- Job: hold a rubber cap in the path of a swinging link, to end a glider chair's forward travel.
- Datum: the flat underside of an aluminium 6063 frame tube, 40 mm wide. The part stands on its centre line and may sit anywhere along it.
- At the stop, the link's round boss (28 mm across, axis crosswise) has its centre 45.5 mm below the datum. It arrives moving forward and up, 29° above level.
- Leave 6 mm for rubber between the part's end and the boss. The cap needs 12 mm of plain length to grip.
- Load: about 450 N from the boss, with 600 N on the seat's front edge. Knocks are frequent.
- Outdoors, in rain.
- 40,000 a year, two a chair.

A plain round bar does this job: the cap can go on in any position, and sawing is the only shaping. I use 16 mm aluminium 6063, which can be welded to the tube and coated with it.

The lower end is square, to back the rubber. The upper end is mitred to lie flat under the tube. Set exactly along the boss's path, at 29°, the bar would be about 74 mm long, with a very sharp mitre. At 40° it is 50.8 mm on its axis, and the boss still arrives only 11° off square.

That 11° gives a side force of 450 × sin 11° = 86 N. At 57 mm from the tube it bends the bar with 4.9 Nm, or 12 MPa on a modulus of 402 mm³. The mitred face is 16 × 25 mm, well inside the 40 mm tube, so there is room for a weld all round. The short side is still 41 mm long, ample for the cap's grip.

The model, in CadQuery:

```python
"""Rear stub, drawn upright: its square lower end is at z = 0, and the mitre at the top lies under the tube."""

import cadquery as cq
from math import cos, radians, sin, tan


def ahead(point, length, angle):
    """The (y, z) that lies so far from a point, at an angle above the rearward horizontal."""
    return point[0] + length * cos(radians(angle)), point[1] + length * sin(radians(angle))


TUBE_W = 40
TUBE_T = 14
ARCH_Z = 238
PIVOT_Y = (-215, 377)
BOSS_AT = 60
BOSS_D = 29
BOSS_DRAFT = 1
FLANGE_T = 1
COLLAR_L = 18
END_PLAY = 0.5  # gap between the collar and the link's flange
LINK_GAP = COLLAR_L + END_PLAY + FLANGE_T
UPPER = [(y, ARCH_Z) for y in PIVOT_Y]
STOP = (49, 29)  # of the front and the rear links from plumb
STUB_D, STUB_SLOPE = 16, 40
BUMPER_FLOOR = 6
BOSS_R = BOSS_D / 2 - (LINK_GAP + TUBE_W / 2 - STUB_D / 2) * tan(radians(BOSS_DRAFT))  # where the bumper meets it
STUB_TIPS = [
    ahead(ahead(pivot, BOSS_AT, way * angle - 90), BOSS_R + BUMPER_FLOOR, 90 - way * (90 - STUB_SLOPE))
    for pivot, way, angle in zip(UPPER, (1, -1), STOP)
]
STUB_L = [(ARCH_Z - TUBE_T / 2 - z) / sin(radians(STUB_SLOPE)) for _, z in STUB_TIPS]
length = STUB_L[1]

slope = cq.Plane(origin=(0, 0, length), xDir=(1, 0, 0), normal=(0, *ahead((0, 0), 1, STUB_SLOPE)))
waste = cq.Workplane(slope).rect(4 * STUB_D, 4 * STUB_D).extrude(2 * STUB_D)
bar = cq.Workplane("XY").circle(STUB_D / 2).extrude(length + STUB_D).cut(waste)

result = bar
```
